- Gives an oil or grease seal a surface to run on, where a 140 mm gear shaft leaves its housing. It also keeps the next hub at its distance from the bearing.
- Measured from the bearing ring's outer face: seal from 3 to 18 mm, housing cap up to 30 mm, next hub at 42.5 mm.
- The cap's opening is 163 mm in diameter.
- The seal must be a standard DIN 3760 size, and it is pushed on with the cap from the hub's side.
- Sleeve and shaft turn together at about 2 rpm at most. No oil may creep between them.
- Grit reaches the seal's outer side, so the surface will wear and must be replaceable. Twenty-four a year.

A separate sleeve lets a worn seal track be renewed without touching the long shaft. It is turned from C45, which is harder than plain structural steel and takes a smooth finish. As turned it is too soft for a seal's track in grit: it has about 200 HB, and the track needs at least 45 HRC, or 55 HRC where dirt reaches it. So the outside is induction-hardened to 55 HRC, about 2 mm deep, and then plunge-ground to Ra 0.2 to 0.8 µm, which also removes the fine spiral that turning leaves. Hardening can distort the ring, so the bore, which stays soft, is turned to size after it and before the grinding.

The outside is 160 mm, for a standard 160 x 190 x 15 mm seal. That leaves 1.5 mm all round in the cap's opening. The wall is 10 mm, stiff enough to stay round when shrunk on.

The bore is 139.91 mm, 0.09 mm under the shaft. The shrink fit turns the sleeve with the shaft and closes the path for oil beneath it.

Its length, 42.46 mm, is the distance from bearing ring to hub, so the sleeve is also the spacer, and the hub clears the cap by 12 mm.

On the hub's side the outside tapers by 3.5 mm over 10 mm, to lead the seal's lip on. The end is 153 mm across, and a 160 mm seal should start on 153 mm or less. A taper of only 1 mm would leave the end at 158 mm, where the lip can catch on the edge and be cut. The taper begins 32 mm from the bearing ring, clear of the seal, and leaves a 5.5 mm wide face for the hub. The other edges have 1 mm chamfers.

The part in FreeCAD (millimetres):

```python
"""Seal sleeve."""

import FreeCAD as App
import Part
from FreeCAD import Vector

IN = 25.4
T3 = 3.04
T13 = 12.7
T76 = 76.2
LEAD_IN = 1  # chamfer on turned edges
SHIM = T3  # under the housing's cap: a pack of foils, chosen to set the bearings, and drawn as one sheet
SHRINK = 0.09
CASE_IN = 5 * IN
BEARING_BOSS_Z = CASE_IN - T13
CAP_Z = BEARING_BOSS_Z + T76 + SHIM
SHAFT_D = 140
CAP_SPIGOT = 10
SLEEVE_OD = 160  # induction-hardened to 55 HRC, then plunge-ground to Ra 0.2 to 0.8
TAPER, TAPER_L = 3.5, 10  # leads the seal's lip on
SLEEVE_Z = CAP_Z - CAP_SPIGOT
PINION_Z = 226


def turned(profile):
    """An outline of (radius, z), revolved about Z."""
    points = [Vector(x, 0, z) for x, z in profile]
    outline = Part.Face(Part.makePolygon(points + points[:1]))
    return outline.revolve(Vector(0, 0, 0), Vector(0, 0, 1), 360)


bore, r, length, c = (SHAFT_D - SHRINK) / 2, SLEEVE_OD / 2, PINION_Z - SLEEVE_Z, LEAD_IN
result = turned([(bore + c, 0), (r - c, 0), (r, c), (r, length - TAPER_L), (r - TAPER, length), (bore + c, length), (bore, length - c), (bore, c)])
Part.show(result)
```
